A toy dog's body is a water cylinder that should let children see its piston move 18.7 mm. Datum is where the neck post's axis crosses the barrel's axis; distances run backward.

The piston has a soft cap, 7.45 mm over its free lips and 6 mm long, then a guide flange that ends 6.7 mm behind the cap. A two-part collar closes the mouth: 10 mm inside, stopping the flange at 39.1 mm, with slots of 1.6 x 3.2 mm above and below at 37 mm to hook on. A clasp, 9.9 mm inside and 5.2 mm wide, grips the body at 7 mm. The post's hexagon, 4.08 mm over corners, comes down to 3.3 mm above the axis, through a plate whose underside is at 7.3 mm. A silicone tube of 4 x 2.5 mm brings the water from the front. A stalled pump gives about 1.3 bar. 100,000 a year.

Cap, flange and stroke take 6 + 6.7 + 18.7 = 31.4 mm. I start the bore at 3 mm, which gives 36.1 mm and nearly 5 mm to spare for careless filling.

PP suits water and a sliding soft lip, and tinted clear it shows the piston. The bore is 7 mm at its floor with only 0.15° of draft, so it reaches just 7.2 mm at the mouth and the lips stay squeezed all the way. Outside it is 9.8 mm. The wall round the bore is 1.3 mm or more behind the lead-in, and 1.3 bar puts only about 0.4 MPa in it.

The nipple's tip is 2.4 mm, so the tube starts easily, then a cone leads to a 3.4 mm barb. The post's socket stands just ahead of the bore's floor, so it can go down to 2.8 mm without meeting the water. Two nibs hold the collar. A crossbar at the front has a 4 mm hole in each end.

Slides draw the bore's core and the socket's pin.

CAD program (build123d, mm):

```python
"""Dog barrel. The origin is the brief's datum; X runs backward and Y up."""

import math
from build123d import *

hole_d = 4
thick = 5
edge = 0.4
lead = 0.3
taper = 1
play = 0.2
pin_leg = 4.5
land = 2.8
journal_d = hole_d - play
barrel_throat = journal_d - 0.3


def polar(length, angle, start=(0, 0)):
    return start[0] + length * math.cos(math.radians(angle)), start[1] + length * math.sin(math.radians(angle))


def heading(a, b):
    return math.degrees(math.atan2(b[1] - a[1], b[0] - a[0]))


barrel_d, barrel_length, cross_d, cross_half = 9.8, 39, 7, 8.4
bore_d, bore_from, bore_draft = 7, 3, 0.15   # like a syringe's: PP off a polished core, nearly straight
nipple_tip_d, nipple_barb_d, nipple_d, nipple_from, nipple_to, passage_d = 2.4, 3.4, 3, 4.5, 11, 1.2   # for a 4 x 2.5 silicone tube
nib_at, nib_size = 37, (3, 1.4)
socket_top = 6.9
socket_floor = 2.8


def contour(corners):
    """A sketch, anticlockwise, through corners (x, y), round centres (x, y, r) and along arcs ("arc", x, y). A negative r is hollow."""
    stops, bulges = [], {}
    for corner in corners:
        if corner[0] == "arc":
            bulges[len(stops) - 1] = corner[1:]
        else:
            stops.append((corner[:2], corner[2] if len(corner) > 2 else 0))
    spans = list(zip(stops, stops[1:] + stops[:1]))
    out = [heading(a, b) - math.degrees(math.acos((ra - rb) / math.dist(a, b))) for (a, ra), (b, rb) in spans]
    edges = []
    for k, ((a, ra), (b, rb)) in enumerate(spans):
        start, end = polar(ra, out[k], a), polar(rb, out[k], b)
        edges.append(Edge.make_three_point_arc(start, bulges[k], end) if k in bulges else Edge.make_line(start, end))
        sweep = (out[(k + 1) % len(spans)] - out[k]) % 360 - 360 * (rb < 0)
        if rb:
            edges.append(Edge.make_three_point_arc(end, polar(rb, out[k] + sweep / 2, b), polar(rb, out[k] + sweep, b)))
    with BuildSketch(mode=Mode.PRIVATE) as sketch:
        add(Face(Wire(edges)))
    return sketch.sketch


def discs(points, diameter):
    with BuildSketch(mode=Mode.PRIVATE) as sketch:
        with Locations(*points):
            Circle(diameter / 2)
    return sketch.sketch


def oblong(x0, x1, y0, y1, r=0):
    corners = [(x0 + r, y0 + r), (x1 - r, y0 + r), (x1 - r, y1 - r), (x0 + r, y1 - r)]
    return contour([(*corner, r) for corner in corners])


def drafted(face, start, end, angle=taper, bevel=0):
    """The face drawn from level start to level end, narrowing as it goes."""
    way = math.copysign(1, end - start)
    with BuildPart(mode=Mode.PRIVATE) as step:
        extrude(Pos(0, 0, start) * face, amount=abs(end - start), dir=(0, 0, way))
        if angle:
            sides = [f for f in step.faces() if abs(f.normal_at().Z) < 0.5]
            draft(sides, Plane((0, 0, start), z_dir=(0, 0, way)), angle)
        if bevel:
            chamfer(step.faces().sort_by(Axis.Z)[-1 if way > 0 else 0].outer_wire().edges(), bevel)
    return step.part


def pad(sketch, start, end, angle=taper, bevel=0, mode=Mode.ADD):
    add([drafted(face, start, end, angle, bevel) for face in sketch.faces()], mode=mode)


def pocket(sketch, start, end, angle=taper):
    pad(sketch, start, end, angle, mode=Mode.SUBTRACT)


def plate(sketch, low=0, high=thick, bevel=edge):
    """A plate with draft both ways from its middle, and a bevel round the face that shows."""
    pad(sketch, (low + high) / 2, high, bevel=bevel)
    pad(sketch, (low + high) / 2, low)


def turn(profile, at=((0, 0),), plane=Plane.XY, mode=Mode.ADD):
    """A profile of (radius, height), revolved about the plane's normal at each place."""
    with BuildPart(mode=Mode.PRIVATE) as step:
        revolve(Plane.XZ * contour(profile), Axis.Z)
    add([plane * Pos(*place) * step.part for place in at], mode=mode)


def socket(points, mouth, floor, diameter=hole_d, plane=Plane.XY):
    """Blind holes with a lead-in. A deep one grips on a straight land, and has draft before and behind it."""
    r, depth, way = diameter / 2, abs(floor - mouth), math.copysign(1, floor - mouth)
    side = [(r, lead), (r, depth)]
    if depth > lead + land + 0.2:
        end, slope = min(depth, pin_leg), math.tan(math.radians(0.7))
        side = [(r + (end - land) * slope, lead), (r, end - land), (r, end)] + [(r - (depth - end) * slope, depth)] * (depth > end)
    turn([(x, mouth + way * z) for x, z in [(0, 0), (r + lead, 0), *side, (0, depth)]], points, plane, Mode.SUBTRACT)


def open_eye(throat):
    """The way into a 4 mm hole from +X: a throat with a flared mouth."""
    side = [(0, throat / 2), (2, throat / 2), (4.5, throat / 2 + 1)]
    return contour([(x, -y) for x, y in side] + side[::-1])


def toward(origin, direction):
    """A plane square to a direction; a hexagon on it has two corners level with its origin."""
    direction = Vector(direction)
    return Plane(origin, x_dir=direction.cross(Vector(0, 0, 1)) if abs(direction.Z) < 0.9 else (1, 0, 0), z_dir=direction)


def dowel(origin, direction, length, diameter, root=0.3):
    r = diameter / 2
    turn([(0, -root), (r, -root), (r, length - lead), (r - lead, length), (0, length)], plane=toward(origin, direction))


along_barrel = Plane.YZ   # its normal is the barrel's axis
bore_mouth = bore_d / 2 + (barrel_length - bore_from) * math.tan(math.radians(bore_draft))


def water_room():
    """The bore, with the least draft that frees its core, and the passage through the nipple."""
    return [(0, -nipple_to), (passage_d / 2, -nipple_to), (passage_d / 2 + 0.2, bore_from - 0.5), (bore_d / 2, bore_from), (bore_mouth, barrel_length - lead), (bore_mouth + lead, barrel_length), (0, barrel_length)]


nipple_side = [(nipple_tip_d / 2, -nipple_to), (nipple_barb_d / 2, 2.2 - nipple_to), (nipple_barb_d / 2, 2.6 - nipple_to), (nipple_d / 2, 2.9 - nipple_to), (nipple_d / 2, -nipple_from)]
upright = True

with BuildPart() as part:
    turn([(0, -nipple_to), *nipple_side, (2.4, -nipple_from), (2.4, -1), (barrel_d / 2, 2), (barrel_d / 2, barrel_length), (0, barrel_length)], plane=along_barrel)
    plate(discs([(0, 0)], cross_d), -cross_half, cross_half, 0)
    for side in (1, -1):
        plate(Pos(nib_at, side * barrel_d / 2) * oblong(-nib_size[1] / 2, nib_size[1] / 2, -1.2, 1.2), -nib_size[0] / 2, nib_size[0] / 2, 0)
        socket([(0, 0)], side * cross_half, side * (cross_half - thick))
    if upright:
        dowel((0, 0, 0), (0, 1, 0), socket_top, 6.2)
        socket([(0, 0)], socket_top, socket_floor, plane=toward((0, 0, 0), (0, 1, 0)))
    else:
        for side in (1, -1):  # not used here: open mouths that would let the crossbar click over pegs
            pocket(Rot(0, 0, 90) * open_eye(barrel_throat), side * cross_half, side * (cross_half - thick), 0.6)
    turn(water_room(), plane=along_barrel, mode=Mode.SUBTRACT)

result = part.part
```
